- Backing of a tilting patient board: it carries the pad in front and electronics behind. It is lifted with the patient, so mass counts.
- Datum: centre line at hip height; x sideways, z towards the head.
- Two upright cheeks, 10 mm thick, join its back at x = ±127, up to z = 1,110; above that they stand clear of it.
- Pad held by M5 screws at (±71, 18), (±150, 292), (±164, 892), (±164, 1,200).
- Cased units, M4: x = ±92 at z = 790; x = ±60 at z = 870 and 950. Circuit board, M3: x = ±26, z = 1,059 and 1,091.
- Rear cover posts, 16 mm: (±212, 720), (±160, 1,060).
- Load: 91 kg on the pad, lying flat.
- Room: x within ±178 from z = 110 to 345, where the pad is narrow and must hide it; top below z = 1,229, inside the rear cover's top wall.
- Dry; 40 a year.

The cheeks carry the length up to z = 1,110, so there the plate only has to bridge between them and reach the screws. I laser-cut it from 5 mm 6061, which welds to the cheeks and gives the M5 screws 5 mm of thread.

Half the patient's 893 N on one edge acts 32 mm outside a cheek: 14 N m, or 17 MPa over a 200 mm wide strip.

The top 116 mm overhangs the cheeks' joint. A quarter of the load on the two upper pad screws, 90 mm past it, gives 20 N m, or 28 MPa in the two 86 mm strips beside the top window. 6061 keeps about 100 MPa of yield strength beside a weld.

The outline follows what it holds. It is ±166 mm wide at the waist, so that the pad hides it. It widens to ±236 mm around z = 720 for the outer cover posts, then narrows again towards the head.

Between the cheeks, three windows 196 mm wide take out about 1.6 kg where nothing is mounted. The plate stays whole from z = 730 to 1,115, behind the electronics.

CAD program (FreeCAD, mm):

```python
"""Board plate."""

import math
import FreeCAD as App
import Part
from FreeCAD import Vector


def grid(us, vs):
    return [(u, v) for u in us for v in vs]


PAD_SCREWS = [(s * x, z) for x, z in ((71, 18), (150, 292), (164, 892), (164, 1200)) for s in (1, -1)]
DRIVE_CASE = (106, 70, 25)
EAR = 7
PLATE_T = 5
BOARD_UNITS, STRAP_BOARD_Z = [("Board fuse block", 790, (170, 70, 25)), ("Servo drive", 870, DRIVE_CASE), ("Servo drive", 950, DRIVE_CASE)], 1075
PCB_HOLES = grid((-26, 26), (-16, 16))


def rim(corners):
    """The outline through corners (u, v, radius), drawn in the XZ plane."""
    n = len(corners)
    points = [Vector(u, 0, v) for u, v, r in corners]
    ways = [(points[(k + 1) % n] - points[k]).normalize() for k in range(n)]
    arcs = []
    for k, (u, v, r) in enumerate(corners):
        a, b = ways[k - 1], ways[k]
        turn = a.getAngle(b)
        run = r * math.tan(turn / 2)
        middle = points[k] + (b - a).normalize() * (r * (1 / math.cos(turn / 2) - 1))
        arcs.append((points[k] - a * run, middle, points[k] + b * run))
    edges = []
    for k, (start, middle, end) in enumerate(arcs):
        edges.append(Part.Arc(start, middle, end).toShape())
        edges.append(Part.LineSegment(end, arcs[(k + 1) % n][0]).toShape())
    return Part.Wire(edges)


def oblong(u0, u1, v0, v1, r):
    return [(u0, v0, r), (u1, v0, r), (u1, v1, r), (u0, v1, r)]


def both_sides(corners):
    """A whole outline from its side at +u."""
    return corners + [(-u, v, r) for u, v, r in reversed(corners)]


def slab(corners, thickness):
    """A plate that lies evenly about the XZ plane."""
    face = Part.Face(rim(corners))
    face.translate(Vector(0, -thickness / 2, 0))
    return face.extrude(Vector(0, thickness, 0))


def holes(points, d):
    """Cutters for holes right through."""
    return [Part.makeCylinder(d / 2, 2 * PLATE_T, Vector(x, -PLATE_T, z), Vector(0, 1, 0)) for x, z in points]


def ears(at, case):
    """Where the two screws of a cased unit lie."""
    reach = case[0] / 2 + EAR
    return [(at[0] + s * reach, at[1]) for s in (1, -1)]


BOARD_EARS = [p for _, z, case in BOARD_UNITS for p in ears((0, z), case)]
BOARD_PLATE = both_sides([(95, -4, 20), (166, 100, 30), (166, 560, 40), (236, 670, 30), (236, 770, 30), (182, 1000, 60), (186, 1226, 16)])


def make_board_plate():
    cutters = [slab(oblong(-98, 98, z0, z1, 30), 2 * PLATE_T) for z0, z1 in ((50, 400), (520, 730), (1115, 1190))]
    cutters += holes(PAD_SCREWS, 5)
    cutters += holes(BOARD_EARS, 4)
    cutters += holes([(u, STRAP_BOARD_Z + v) for u, v in PCB_HOLES], 3)
    return slab(BOARD_PLATE, PLATE_T).cut(cutters)


result = make_board_plate()
Part.show(result)
```
